The carrier's links swing slowly on hardened pins of nominal 50, turned to 49.75, through 30 degrees or less. I need a bush for them, 16 per vehicle and 192 a year.

Every joint is a 40 mm steel plate with a 60 mm bore, between two lugs 52 apart. A bush goes in from each face. At all joints but one, which floats, a shim 1.5 thick and 62 across lies beside each bush, and 1 mm of end play must remain.

The worst joint carries 80 kN across the pin. At another, braking pushes 17 kN along it, through one shim. Grease arrives through the pin, at the middle of the plate. Dust gets everywhere, and the pin must still slide in by hand after the bushes are fitted.

Slow swinging under high load with grease suits phosphor bronze. The bush is turned and bored in one chucking from hollow bar, so bore and seat run true.

The end play fixes the flange. Of the 52 between the lugs, plate, shims and play take 40 + 3 + 1, which leaves 4 for each flange. The barrel goes 19 deep, so two bushes leave a 2 mm groove in the middle of the plate, just where the grease comes out.

Less the chamfers, each bush bears over 21 mm, and 80 kN / (50 x 42) = 38 MPa. The thrust of 17 kN bears on the ring between the bore's chamfer and the shim's edge, at 19 MPa. The flange is 76 across, so the shim lies wholly on it.

The seat is 0.08 over 60 for the press fit, with a tapered lead. The bore is made 50.05, because it closes to about 50 as the bush goes in. That leaves the pin of 49.75 more than 0.2 to slide in by hand.

The model, in OpenSCAD:

```openscad
// Link bush.

$fn = 96;

PRESS_FIT = 0.08;
LEAD = 1;
BUSH_CLOSES = 0.05;  // a bush's bore is E6 after ISO 4379, and closes to H8 as it is pressed in
LINK_PIN_D = 50;
LINK_BUSH = [60, 19, 76, 4];  // seat, depth, flange, thick

bore = LINK_PIN_D;
seat = LINK_BUSH[0];
depth = LINK_BUSH[1];
flange = LINK_BUSH[2];
thick = LINK_BUSH[3];

a = (bore + BUSH_CLOSES) / 2;
b = (seat + PRESS_FIT) / 2;
c = flange / 2;

// The (radius, z) section of a round piece.
module half_section() {
    polygon([
        [a + LEAD, -depth],
        [b - 0.5, -depth],
        [b, 2 - depth],
        [b, 0],
        [c, 0],
        [c, thick - 0.5],
        [c - 0.5, thick],
        [a + LEAD, thick],
        [a, thick - LEAD],
        [a, LEAD - depth]
    ]);
}

rotate_extrude() half_section();
```
